- Takes 13 Nm at 1,400 rpm from a motor shaft to a small pinion, both directions.
- Distances in mm forward from the motor's mounting face.
- Motor shaft 24×50 with an 8×7 key enters from behind.
- Rear bearing, bore 45, at 6–22, floats in its housing. Front bearing, bore 30, at 51–70, locates the shaft both ways and carries 3.6 kN.
- Lip seal for a 28 shaft at 73.5–80.5; oil ahead of it, dust behind.
- Pinion: shank 12.025, from 83 back to 60, with a 4×4×16 key standing 1.5 proud at 61–77. Its shoulder rests on this shaft's front end. Tooth force 2 kN at 95.
- A gear turns ahead of 84 and overlaps the shaft's front end.
- The front bearing is fitted from the front, the rear one from behind.
- 5,000 a year.

Motor shaft and pinion shank sit end to end inside one sleeve, so the shaft is hollow from both ends with a 4 mm wall between. The motor bore is 24.05 and reaches 51 mm from the motor face, 1 more than the motor shaft. The pinion's socket is 12, a press fit.

C45 is enough for 13 Nm and can be hardened locally. Only the seal track needs it, and it is then ground. The track is 28, so the front bearing, bore 30, passes over it on its way to the 41 shoulder. A circlip groove in front of the bearing holds it there. At the rear a 50 collar stops the 45 bearing.

Both keyways are blind, so each ends in a turned recess 5 long that gives the slotting tool room for its chips. The front end stops at 83, which leaves 1 mm to the gear ahead. It starts at 25 and tapers up over 3 mm to open the seal's lip.

The part in CadQuery (millimetres):

```python
"""Input shaft, with z along its axis toward the motor. The motor's mounting face is at z = 248, so a distance forward from it is 248 - z."""

from math import acos, degrees

import cadquery as cq

INPUT_Y, COUNTER_Y = 5, 55  # heights of this shaft's axis and of the axis of the gear ahead, 50 apart
TIGHT = 0.006
IN_FRONT = (30, 72, 19, 178)  # 6306-2RS, locates its shaft
IN_REAR = (45, 75, 16, 226)  # 6009-2RS, floating
IN_SEAL = (28, 52, 7, 167.5)  # its track is smaller than the bearing that passes over it
SHAFT_LEAD = 3
CLIPS = {19: (18, 1.3, 1.2), 25: (23.9, 1.3, 1.2), 30: (28.6, 1.6, 1.5),  # DIN 471: groove diameter and width, thickness
         62: (65, 2.15, 2), 72: (75, 2.65, 2.5)}  # DIN 472
M1, PINION_TEETH, WHEEL_TEETH, SHIFT1 = 0.8, 17, 104, 0.3
HELIX1 = degrees(acos(M1 * (PINION_TEETH + WHEEL_TEETH) / 2 / (COUNTER_Y - INPUT_Y)))
PINION = (M1, PINION_TEETH, SHIFT1, -HELIX1, 141, 165)
MOTOR_BORE, MOTOR_BORE_Z, INPUT_END_Z, MOTOR_KEYWAY = 24.05, 197, 244, (8, 15.3)  # 24 E8, for the IEC frame 90 shaft of 24 x 50
TRACK_Z, INPUT_STEP_D, INPUT_COLLAR_D = 174, 41, 50
SHANK_D = 12
SOCKET_Z = 193
RELIEF_R = 1
RELIEF_H = 0.3
CHIP_ROOM_W = 5
PINION_KEY = (4, 4, 16, 171, 2.5)


def rear(bearing):
    return bearing[3] + bearing[2]


def solid(profile):
    """A body of revolution through (diameter, z) points, closed along the axis."""
    points = [(0, profile[0][1]), *[(d / 2, z) for d, z in profile], (0, profile[-1][1])]
    return cq.Workplane("XZ").polyline(points).close().revolve(360, (0, 0, 0), (0, 1, 0))


def groove(d, z, way=1):
    """The circlip groove (diameter, from, to) beside the face z."""
    return (CLIPS[d][0], *sorted((z, z + way * CLIPS[d][1])))


def keyway(width, reach, z0, z1):
    return cq.Workplane("XY", origin=(0, 0, z0)).box(reach, width, z1 - z0, centered=(False, True, False))


def hub_keyway(key, bore):
    """Width and reach of the keyway over a key."""
    return key[0], bore / 2 + key[1] - key[4] + 0.3


def relief(d, z, way):
    """A round run-out for the grinding wheel beside the shoulder z."""
    return d - 2 * RELIEF_H, z + way * RELIEF_R


def input_profile():
    track, front, back = IN_SEAL[0], IN_FRONT[0] + TIGHT, IN_REAR[0] + TIGHT
    groove_d, groove_z0, groove_z1 = INPUT_GROOVE
    return [(IN_SEAL[0] - SHAFT_LEAD, PINION[5]), (track, PINION[5] + 3), (track, TRACK_Z - 0.5), (front, TRACK_Z + 0.5),
            (front, groove_z0), (groove_d, groove_z0), (groove_d, groove_z1), (front, groove_z1),
            (front, rear(IN_FRONT)), (INPUT_STEP_D, rear(IN_FRONT)),
            (INPUT_STEP_D, IN_REAR[3] - 8), (INPUT_COLLAR_D, IN_REAR[3] - 3), (INPUT_COLLAR_D, IN_REAR[3]),
            (back, IN_REAR[3]), (back, INPUT_END_Z - 1), (IN_REAR[0] - 2, INPUT_END_Z)]


INPUT_RELIEFS = [relief(IN_FRONT[0], rear(IN_FRONT), -1), relief(IN_REAR[0], IN_REAR[3], 1)]
INPUT_GROOVE = groove(IN_FRONT[0], IN_FRONT[3], -1)
SOCKET_ROOM = (16.5, SOCKET_Z - 1 - CHIP_ROOM_W, SOCKET_Z - 1)  # chip room behind the blind keyways
MOTOR_ROOM = (32, MOTOR_BORE_Z + 4, MOTOR_BORE_Z + 4 + CHIP_ROOM_W)

reliefs = (
    cq.Workplane("XZ")
    .pushPoints([(d / 2 + 2 * RELIEF_R, z) for d, z in INPUT_RELIEFS])
    .slot2D(4 * RELIEF_R, 2 * RELIEF_R)
    .revolve(360, (0, 0, 0), (0, 1, 0))
)

socket = solid([
    (SHANK_D + 1, PINION[5]), (SHANK_D, PINION[5] + 0.5),
    (SHANK_D, SOCKET_ROOM[1]), (SOCKET_ROOM[0], SOCKET_ROOM[1]), (SOCKET_ROOM[0], SOCKET_ROOM[2]), (SHANK_D, SOCKET_ROOM[2]),
    (SHANK_D, SOCKET_Z),
])

motor_bore = solid([
    (MOTOR_BORE, MOTOR_BORE_Z),
    (MOTOR_BORE, MOTOR_ROOM[1]), (MOTOR_ROOM[0], MOTOR_ROOM[1]), (MOTOR_ROOM[0], MOTOR_ROOM[2]), (MOTOR_BORE, MOTOR_ROOM[2]),
    (MOTOR_BORE, INPUT_END_Z - 1), (MOTOR_BORE + 2, INPUT_END_Z),
])

result = (
    solid(input_profile())
    .cut(reliefs)
    .cut(socket)
    .cut(motor_bore)
    .cut(keyway(*hub_keyway(PINION_KEY, SHANK_D), PINION[5], SOCKET_ROOM[1]))
    .cut(keyway(*MOTOR_KEYWAY, MOTOR_ROOM[2], INPUT_END_Z))
)
```
